At the tail of an underwater vehicle's skid, this bar spans the 366 mm between two plastic side plates and carries six coated lead blocks that trim the vehicle. One M6 screw comes through each plate on the bar's centreline, in a 9 mm steel sleeve that bears on the bar's end; the blocks, each 50 × 50 × 25 mm and 0.7 kg, hang under it side by side, each on an M5 × 40 screw with a 2 mm washer and with its middle 15 mm aft of the screw. The crew should be able to take off single blocks in the field; the bar sits in sea water, and 12 are needed a year.

Six blocks weigh 4.2 kg, or 41 N. Spread over the middle 310 mm of the 366 they bend the bar with 41 × (0.366 / 4 − 0.310 / 8) = 2.2 Nm, about 4 MPa at a thread in a 20 × 15 mm section. Hanging 15 mm aft of their screws, they also twist it with 41 × 0.015 = 0.6 Nm, and this the bar as drawn does not surely hold. With the M6 screws tightened to 5 kN, friction locks it to the two sleeves up to 2 × 5000 × 0.15 × 0.0038 = 5.7 Nm, but the sleeves are as long as the plates are thick and carry the preload past the plastic, so bar, sleeves and screws can turn in the plates together and let the blocks swing forward. Each end must get a 3 × 16 mm half-grooved stainless pin, 7 mm forward of the screw, pressed 8 mm into the bar and standing 8 mm in a blind hole in the plate. Each pin then takes 0.6 / (2 × 0.007) = 43 N, about 2 MPa on the plastic, which bears that easily. Strength is no issue, so the threads choose the section.

The 15 mm height gives the M5 screws, which reach 13 mm past block and washer, a full thread. It also leaves 4.5 mm of metal above and below the M6 threads in the ends.

Flat bar in 6061-T6 needs only sawing, drilling, tapping and anodising. Stainless screws seize in bare aluminium threads in sea water, so they also go in with medium-strength threadlocker, fresh each time, which keeps the water out and still gives way to a hex key. The six M5 holes sit at 52 mm pitch, which leaves 2 mm between blocks, so each comes off without disturbing its neighbour. They go right through and drain. The bar stays solid: lightening holes would be pointless in a piece whose job is to carry lead.

The model, in build123d:

```python
"""Ballast bar."""

from collections import namedtuple
from functools import cache
from math import radians, sin, tan
from build123d import *

HALF_WIDTH = 195
PLATE = 12
INNER = HALF_WIDTH - PLATE
BAR_W = 20
BAR_H = 15
BALLAST_PITCH = 52
BALLASTS = 6
BALLAST_X = [(k - (BALLASTS - 1) / 2) * BALLAST_PITCH for k in range(BALLASTS)]
PITCH = {2: 0.4, 2.5: 0.45, 3: 0.5, 4: 0.7, 5: 0.8, 6: 1, 8: 1.25, 10: 1.5, 14: 1.5}  # coarse, but for M14
UP = (Align.CENTER, Align.CENTER, Align.MIN)
CUT = Mode.SUBTRACT
X, Y, Z = Vector(1, 0, 0), Vector(0, 1, 0), Vector(0, 0, 1)
Bore = namedtuple("Bore", "at along d depth through tap tap_depth sink counter ream", defaults=(False, 0, 0, 0, None, False))


def frame(origin, z, x=None):
    return Plane(origin=origin, z_dir=z, x_dir=x).location


def outline(points, plane=Plane.XY):
    """A closed sketch through corners (u, v); a third number rounds the corner, or chamfers it if negative."""
    corners = []
    for before, here, after in zip(points[-1:] + points[:-1], points, points[1:] + points[:1]):
        p, size = Vector(*here[:2]), here[2] if len(here) > 2 else 0
        a, b = (Vector(*before[:2]) - p).normalized(), (Vector(*after[:2]) - p).normalized()
        half = radians(a.get_angle(b)) / 2
        back = size / tan(half) if size > 0 else -size
        middle = p + (a + b).normalized() * (size / sin(half) - size) if size > 0 else None
        corners.append((p + a * back, middle, p + b * back))
    with BuildSketch(plane) as sketch:
        with BuildLine():
            for (start, middle, end), following in zip(corners, corners[1:] + corners[:1]):
                if middle is not None:
                    ThreePointArc(start, middle, end)
                elif (end - start).length > 1e-6:
                    Line(start, end)
                if (following[0] - end).length > 1e-6:
                    Line(end, following[0])
        make_face()
    return sketch.sketch


def section(points):
    """Half the section of a turned piece, as (radius, z) corners."""
    return outline(points, Plane.XZ)


def tapped(at, along, m, deep, through=False):
    return Bore(Vector(at), Vector(along), round(m - PITCH[m], 2), deep if through else deep + 1.6 * PITCH[m], through, m, deep)


def plain(at, along, d, deep, through=True, ream=False):
    return Bore(Vector(at), Vector(along), d, deep, through, ream=ream)


def drilled(blank, holes):
    """The blank with its holes; both stay on the piece for its programs."""
    cutters = []
    for h in holes:
        r = h.d / 2
        if h.tap:
            side = [(h.tap / 2, 0), (h.tap / 2, h.tap_depth)] + ([] if h.through else [(r, h.tap_depth), (r, h.depth)])
        elif h.sink:
            side = [(h.sink / 2, 0), (r, h.sink / 2 - r), (r, h.depth)]
        elif h.counter:
            side = [(h.counter[0] / 2, 0), (h.counter[0] / 2, h.counter[1]), (r, h.counter[1]), (r, h.depth)]
        else:
            side = [(r, 0), (r, h.depth)]
        cutters.append(drill_shape((*side, (0, h.depth + (0 if h.through else 0.6 * r)), (0, 0))).moved(frame(h.at, h.along)))
    with BuildPart() as p:
        add(blank)
        add(cutters, mode=CUT)
    part = p.part
    part.blank, part.holes = blank, holes
    return part


@cache
def drill_shape(points):
    with BuildPart() as p:
        revolve(section(list(points)), Axis.Z)
    return p.part.solid()


taps = [(x, 5) for x in BALLAST_X if x > 0]
hollows = ()

with BuildPart() as p:
    Box(2 * INNER, BAR_W, BAR_H, align=UP)

result = drilled(p.part, [tapped((side * INNER, 0, BAR_H / 2), -X * side, 6, 15) for side in (-1, 1)] + [tapped((side * x, 0, 0), Z, m, BAR_H, True) for side in (-1, 1) for x, m in taps]
               + [plain((side * x, BAR_W / 2, BAR_H / 2), -Y, 10, BAR_W) for side in (-1, 1) for x in hollows])
```
